- Pressure housing of a panel-mounted needle valve; 10,000 a year. 7 bar cold, 3.5 bar at 120 °C; acids, ammonia.
- Datum: port axis X crosses stem axis Z; mm.
- Ports, both ways along X: tube flared to 10.4 bore, 45° shoulder at x 39; 5/8-20 UN nut from x 17.8, radius 11.5.
- Stem, shut: needle Ø3.95 at z 0.4, tip at z −7.5; 120° shut-off cone up to Ø8.4; M10x1 thread z 4.5–22; collar Ø10.65, z 24–26.5, guided closely. Lifts 11.5; must sink 1 with wear.
- Stop bush: M12x1 left-hand, z 38–42.5, 225 N upward.
- Packing: Ø12.28, z 42.5–46.5. Gland nut above: M16x1, roof at z 49, needs 1 of travel.
- Panel: 16.5 hole, 6 sheet, neck entering from behind.
- Inlet +X, below the seat; passages about 12 mm².
- Solid mouldings void at 8.

The chemicals and the volume point to moulded PFA.

- **Seat:** a 120° cone from Ø4 at z 0.4 to Ø8.8. The inlet's roof dips to z −0.6, leaving a 1 mm wall at the orifice; the outlet leaves above the wall. Both bores ramp at 60°.
- **Well:** it reaches z −8.5, 1 mm below the needle, and cores the bottom boss.
- **Neck:** bores widen upward, so every piece enters from the top. The Ø10.7 counterbore starts at z 23, 1 mm below the collar, and is reamed, since draft would spoil its 0.05 mm play. The packing box is Ø12.2, 0.08 mm under the packing. The neck ends at z 47.5, about 1.5 mm short of touching the gland nut.
- **Panel flange:** Ø19, its face at z 13.5, so the sheet clears the tube nuts by 2 mm.
- **Ports:** Ø10.4 noses with 45° tips carry the flares. The bores widen outward by 0.5° for the side cores.

The part in build123d (millimetres):

```python
"""Body."""

from math import radians, tan
from build123d import *

DRAFT, BORE_DRAFT = 0.6, 0.5  # degrees
SLOPE = tan(radians(DRAFT))
PORT_D = 15.875
NECK_D = 16
STEM_D = 10
BUSH_D = 12
LEAD_IN, EDGE = 0.6, 0.3  # chamfers at the start of a thread and of a fit
AXIS_Z = 12  # ports' axis over the foot of the boss
BOSS_D, BOSS_EDGE = 11, 0.8
RUN_D, RISER_D, BLEND = 15, 14.8, 0.4
COLLAR_D, COLLAR_FROM, COLLAR_TO = 18.4, 8.8, 11.2
PORT_FROM, PORT_TO = 13.5, 29
NOSE_D, NOSE_TIP_D, NOSE_TAPER, NOSE_TO = 10.4, 8.8, 0.8, 39  # 45 degree tip; takes flared 3/8 x 1/4 in tube
BORE_D = 6.35  # the tube's bore at the seat, drafted wider toward the nose
FLANGE_D, FLANGE_FROM, FLANGE_TO = 19, 10.5, 13.5  # the panel bears on it
NECK_TO = 47.5
ORIFICE_D, SEAT_Z, SEAT_ANGLE = 4, 0.4, 60  # the seat rises from the orifice to the chamber's wall
INLET_RAMP, OUTLET_RAMP, RAMP_ANGLE = (5, -0.6), (2.3, -2), 60  # (x, z) where each bore's slope begins
WELL_DEPTH = 8.5  # room for the needle in the boss
CHAMBER_D, CHAMBER_TO = 8.8, 3.7
GUIDE_D, GUIDE_FROM = 10.7, 23  # reamed counterbore that guides the stop collar
BOX_D, BOX_FROM = 12.2, 42.5  # packing box
BUSH_H = 4.5
BUSH_Z = BOX_FROM - BUSH_H


def on_seat(d):
    """The point (radius, z) at that diameter of the seat and of the stem's shut-off cone."""
    return d / 2, SEAT_Z + (d - ORIFICE_D) / 2 / tan(radians(SEAT_ANGLE))


def revolved(*points):
    """A solid of revolution about Z through (radius, z) points."""
    with BuildPart() as solid:
        with BuildSketch(Plane.XZ):
            Polygon(*points, align=None)
        revolve(axis=Axis.Z)
    return solid.part


def body_outside():
    with BuildPart() as tee:
        # Boss, panel flange and threaded neck
        add(revolved(
            (0, -AXIS_Z), (BOSS_D / 2 - AXIS_Z * SLOPE, -AXIS_Z), (BOSS_D / 2, 0),
            (RISER_D / 2, 0), (RISER_D / 2, FLANGE_FROM), (FLANGE_D / 2, FLANGE_FROM), (FLANGE_D / 2, FLANGE_TO),
            (NECK_D / 2, FLANGE_TO), (NECK_D / 2, NECK_TO - LEAD_IN), (NECK_D / 2 - LEAD_IN, NECK_TO), (0, NECK_TO)))
        fillet(tee.edges().filter_by(GeomType.CIRCLE).sort_by(Axis.Z)[0], BOSS_EDGE)
        # Arms: collar, thread and flare nose
        arm = revolved(
            (0, 0), (RUN_D / 2, 0), (RUN_D / 2, COLLAR_FROM),
            (COLLAR_D / 2, COLLAR_FROM), (COLLAR_D / 2, COLLAR_TO), (RUN_D / 2, COLLAR_TO),
            (RUN_D / 2, PORT_FROM - LEAD_IN), (PORT_D / 2, PORT_FROM),
            (PORT_D / 2, PORT_TO - LEAD_IN), (PORT_D / 2 - LEAD_IN, PORT_TO),
            (NOSE_D / 2 + (NOSE_TO - PORT_TO) * SLOPE, PORT_TO), (NOSE_D / 2, NOSE_TO - NOSE_TAPER),
            (NOSE_TIP_D / 2, NOSE_TO), (0, NOSE_TO))
        with Locations(Rot(Y=90), Rot(Y=-90) * Rot(Z=180)):
            add(arm)
        # Blends at the collars and under the flange
        rings = tee.edges().filter_by(GeomType.CIRCLE)
        fillet([e for e in rings if round(abs(e.arc_center.X), 1) in (COLLAR_FROM, COLLAR_TO)
                or round(e.arc_center.Z, 1) == FLANGE_FROM], BLEND)
    return tee.part


def neck_bore(guide=(GUIDE_D, GUIDE_D)):
    """Well, seat, chamber, stem thread, counterbore (across its foot and its top), bush thread and packing box."""
    return revolved(
        (0, -WELL_DEPTH), (ORIFICE_D / 2 - WELL_DEPTH * SLOPE, -WELL_DEPTH),
        on_seat(ORIFICE_D), on_seat(CHAMBER_D), (CHAMBER_D / 2, CHAMBER_TO),
        (STEM_D / 2, CHAMBER_TO), (STEM_D / 2, GUIDE_FROM), (guide[0] / 2, GUIDE_FROM), (guide[1] / 2, BUSH_Z),
        (BUSH_D / 2, BUSH_Z), (BUSH_D / 2, BOX_FROM), (BOX_D / 2, BOX_FROM),
        (BOX_D / 2, NECK_TO - EDGE), (BOX_D / 2 + EDGE / 2, NECK_TO), (0, NECK_TO))


def port_bore(ramp):
    """The inlet, which dips under the seat; turned over, it is the outlet."""
    x, z = ramp
    mouth = BORE_D / 2 + NOSE_TO * tan(radians(BORE_DRAFT))
    with BuildPart() as bore:
        add(revolved((0, 0), (BORE_D / 2, 0), (mouth, NOSE_TO), (0, NOSE_TO)), rotation=(0, 90, 0))
        with BuildSketch(Plane.XZ):
            Polygon((0, z - x * SLOPE), ramp, (x + BORE_D / tan(radians(RAMP_ANGLE)), z + BORE_D), (0, z + BORE_D), align=None)
        extrude(amount=BORE_D, both=True, mode=Mode.SUBTRACT)
    return bore.part


with BuildPart() as body:
    add(body_outside())
    add(neck_bore(), mode=Mode.SUBTRACT)
    add(port_bore(INLET_RAMP), mode=Mode.SUBTRACT)
    add(port_bore(OUTLET_RAMP), rotation=(0, 180, 0), mode=Mode.SUBTRACT)

result = body.part
```
